Datum: the lighter's top plate, on the wick's axis.
- Covers the wick, puts out the flame and keeps petrol vapour in while shut.
- Wick: 2 mm across, up to 6.5 mm.
- Seat on the wick holder: part of a ball of R3.1 centred at 2.17 mm, from 4.9 mm across at height 4.1 to 2.9 mm across at 4.9.
- Held in a sheet-metal snuffer: 5.4 mm wide inside with a round nose about the wick's axis, roof at 11.4 mm with R0.5 inside edges, lower edge at 6.2 mm.
- The snuffer swings up 90 degrees about a pivot 10 mm away at 6.8 mm height.
- Closing force is 1.1 to 1.65 N; slight tilt must not open the seal.
- Next to the flame on every use.
- 200,000 a year.

Sealing with little more than 1 N calls for a narrow contact that tolerates tilt. A 45-degree cone in the mouth touches the ball on a ring 4.4 mm across and still finds a full ring if the cup leans slightly.

Behind it the bore is 4 mm wide and 5 mm deep. That leaves 1 mm round the wick and 2.6 mm above it, so the wick isn't touched when shut.

The body is 5.3 mm across, for a 0.05 mm brazing gap in the snuffer, and 7.3 mm high, so it meets the roof. A 0.5 mm chamfer clears the roof's inside radius. The lip flares from 5.4 to 6.1 mm and stops 0.15 mm below the snuffer's trimmed edge. Cone, bore and body are turned from C360 brass in one chucking, mouth outward. The joint is silver-brazed because soft solder is unsafe beside a flame.

CAD program (FreeCAD, mm):

```python
"""Snuffer cup, mouth down; z = 0 is its mouth, 4.1 mm above the lighter's top plate."""

import FreeCAD as App
import Part
from FreeCAD import Vector

SOLDER = 0.05  # gap of the brazed seam
TRIM = 0.15
PIVOT_H = 6.8
NOSE_R = 3.2
ROOF_Z = 5.1
SKIRT_Z = -0.6
SNUFFER_EDGE = 1
SNUFFER_T = 0.5
LIP_D = 4.9
SEAT_H = 4.1
CUP_TOP_D, CUP_LOW_D = 6.1, 5.4
CUP_D, CUP_BORE, CUP_DEEP = 2 * (NOSE_R - SNUFFER_T - SOLDER), 4, 5
CUP_H, CUP_LIP_H = PIVOT_H + ROOF_Z - SNUFFER_T - SEAT_H, PIVOT_H + SKIRT_Z - TRIM - SEAT_H

profile = Part.makePolygon([
    Vector(CUP_LOW_D / 2, 0, 0),
    Vector(CUP_TOP_D / 2, 0, CUP_LIP_H),
    Vector(CUP_D / 2, 0, CUP_LIP_H),
    Vector(CUP_D / 2, 0, CUP_H - (SNUFFER_EDGE - SNUFFER_T)),
    Vector(CUP_D / 2 - (SNUFFER_EDGE - SNUFFER_T), 0, CUP_H),
    Vector(0, 0, CUP_H),
    Vector(0, 0, CUP_DEEP),
    Vector(CUP_BORE / 2, 0, CUP_DEEP),
    Vector(CUP_BORE / 2, 0, (LIP_D - CUP_BORE) / 2),
    Vector(LIP_D / 2, 0, 0),  # seats on the wick holder's ball
    Vector(CUP_LOW_D / 2, 0, 0),
])
cup = Part.Face(profile).revolve(Vector(0, 0, 0), Vector(0, 0, 1), 360)

result = cup
Part.show(result)
```
